- Leads the field of a disc magnet sideways into the coil of a small force actuator.
- Datum: the magnet's free face, z = 0, pointing down. The magnet is 25 mm across and 10 thick.
- Round it stands a steel cup of 34.2 mm bore, whose rim ends at z = -7.
- The coil fills the gap from 28 to 33.4 mm diameter, and from z = -9.5 to 2.5 at mid travel. It moves ±0.5 mm.
- Its plastic carrier has a bore of 26.8 mm and a floor at z = -12. It must never touch.
- The force must not change over the travel.
- Dry, indoor air; 12 a year.

The part must carry magnetic flux, stay concentric and keep out of the way. Soft free-cutting steel does the first and turns easily; nickel plating keeps rust out of the gap.

It is a disc of 26 mm, which leaves 0.4 mm all round to the moving carrier. Below the magnet it is 7 mm thick and ends level with the cup's rim. The 12 mm coil then overlaps it by 2.5 mm at each end, far more than the 0.5 mm of travel, so the force stays even. The rim's area, π x 26 x 7 = 572 mm², is larger than the magnet's 491 mm², so the steel is not the bottleneck.

A recess of 25.1 mm, 0.5 mm deep, drops over the magnet. It holds the two within 0.05 mm of centre while the glue sets. It is turned, parted off and faced.

CAD program (CadQuery, mm):

```python
"""Pole piece. Here z = 0 is its lower face; the magnet's free face lies at z = 7."""

import cadquery as cq

MAGNET = (25, 10)
POLE = (26, 7)
MAGNET_SEAT = (MAGNET[0] + 0.1, 0.5)

result = (
    cq.Workplane("XY")
    .circle(POLE[0] / 2)
    .extrude(POLE[1] + MAGNET_SEAT[1])
    .faces(">Z")
    .workplane()
    .circle(MAGNET_SEAT[0] / 2)
    .cutBlind(-MAGNET_SEAT[1])
)
```
